A water channel in the top of a furnace lid's 316 ring has to be closed for good and proved tight before a thick plate hides it. The channel runs full circle between radii of 300 and 324 mm; a rebate from 296 to 328 mm, 6 mm deep, surrounds its mouth, and nothing but the hose nipples may stand above the rebate, as the plate lies flat over it. Two of these nipples stand on the part at radius 312 mm, 8° apart, each with a 14 mm spigot 4 mm long under a 17 mm shoulder, and the water is at 2 bar; 30 lids are built a year.

The channel needs a flat lid that can be welded from above while it is still in reach. I cut it as one ring from 4 mm plate, in the same 316 as the ring that it is welded to.

It runs from 296.3 to 327.7 mm in radius. That is 0.3 mm short of the rebate on each side, so it drops in, and it rests on 3.7 mm of ledge along both edges. At 4 mm thick it lies 2 mm below the ring's top, and the two weld beads have that depth to stay clear of the plate.

Pressure hardly loads it. The water pushes it up off the ledges, so only the beads at its edges hold it, 31.4 mm apart. Over that span, 0.2 x 31.4² / 8 = 25 N·mm per mm gives 9 MPa.

Two 14.2 mm holes take the nipples' spigots. These are as long as the cover is thick, so they end flush below and don't stand in the water, while their shoulders rest on top for welding.

The model, in build123d:

```python
"""Channel cover."""

from math import cos, radians, sin
from build123d import *

LID_WATER_AZ = 68
WATER_SPREAD = 4
TUBE_D = 14
CHANNEL_R = 300
CHANNEL_OUT_R = 324
REBATE_W = 4
CHANNEL_COVER_T = 4
ON_FLOOR = (Align.CENTER, Align.CENTER, Align.MIN)
CUT = Mode.SUBTRACT


def around(r, count, start=0):
    return [(r * cos(radians(start + 360 * k / count)), r * sin(radians(start + 360 * k / count))) for k in range(count)]


LID_WATER = [around((CHANNEL_R + CHANNEL_OUT_R) / 2, 1, LID_WATER_AZ + side * WATER_SPREAD)[0] for side in (-1, 1)]


def boss(d, z0, z1, at=((0, 0),), mode=Mode.ADD):
    with Locations(*[(x, y, z0) for x, y in at]):
        Cylinder(d / 2, z1 - z0, align=ON_FLOOR, mode=mode)


def bore(d, z0, z1, at=((0, 0),)):
    boss(d, z0, z1, at, CUT)


def turn(profile, arc=360, mode=Mode.ADD):
    """Revolves (r, z) corners about z; less than a full turn lies evenly about +x."""
    with BuildSketch(Plane.XZ.rotated((0, 0, -arc / 2 if arc < 360 else 0))) as section:
        Polygon(*profile, align=None)
    revolve(section.sketch, Axis.Z, arc, mode=mode)


def oblong(r0, r1, h):
    return [(r0, 0), (r1, 0), (r1, h), (r0, h)]


lap = REBATE_W - 0.3
with BuildPart() as cover:
    turn(oblong(CHANNEL_R - lap, CHANNEL_OUT_R + lap, CHANNEL_COVER_T))
    bore(TUBE_D + 0.2, 0, CHANNEL_COVER_T, LID_WATER)

result = cover.part
```
